- Four of these carry the mast of a delivery cart, 800 a year in all.
- Below: a mild steel table, 8 mm thick, with a 14.3 mm through hole for each post. Its top is the datum.
- Above: a 10 mm steel bracket with its underside 36 mm over the datum, held to each post by one M8 x 25 button-head screw from above.
- Post centres: 76 mm apart across the cart, 71 mm lengthwise.
- A 400 N pull on the handles, 642 mm above the bracket's underside, puts about 1,800 N of pull or push on each post, reversing, and up to 315 N sideways.
- A lidar ahead of the posts and an opening in the plastic cover both leave a circle of 17 mm radius about each centre.
- Indoor air, some dust.

The posts must be stiff and slim, and identical in height so that the mast stands straight. Each is turned from mild steel bar, which welds to the table.

The body is 22 mm in diameter and 36 high, leaving 6 mm all round to the cover and the lidar's view. Even if the top were free, 315 N × 36 mm = 11 N m gives only about 11 MPa.

A 14 mm pilot, 8 long, goes through the table's full thickness. It sets the post in place, with 0.3 mm of play in its hole, and can be welded at both faces. The shoulder above it, held down on the table for welding, sets the post upright and sets the height.

The screw enters 15 mm after passing the bracket, so the M8 thread is 20 deep and never bottoms.

The model, in OpenSCAD:

```openscad
// Mast post.

$fn = 96;

FRAME_TOP = 195;
HEAVY = 8;
MAST_POST_D = 22;
MAST_POST_PILOT = 14;
MAST_POST_THREAD = 20;
FOOT_LOW = 241;
BRACKET_T = 10;
BRACKET_LOW = FOOT_LOW - BRACKET_T;
THREAD_D = 8;
PITCH = 1.25;
eps = 0.01;

// A round hole down from z = 0.
module sink(d, depth) {
    translate([0, 0, -depth])
        cylinder(d = d, h = depth + eps);
}

// Blind thread under z = 0, drilled three pitches deeper.
module tapped(d, pitch, depth) {
    sink(d, depth);
    sink(round((d - pitch + 0.01) * 10) / 10, depth + 3 * pitch);
}

r = MAST_POST_D / 2;
pilot = MAST_POST_PILOT / 2;
high = BRACKET_LOW - FRAME_TOP;

difference() {
    // Half section (radius, z) of a round piece.
    rotate_extrude()
        polygon([
            [0, -HEAVY],
            [pilot - 0.5, -HEAVY],
            [pilot, 0.5 - HEAVY],
            [pilot, 0],
            [r, 0],
            [r, high - 0.5],
            [r - 0.5, high],
            [0, high]
        ]);
    translate([0, 0, high])
        tapped(THREAD_D, PITCH, MAST_POST_THREAD);
}
```
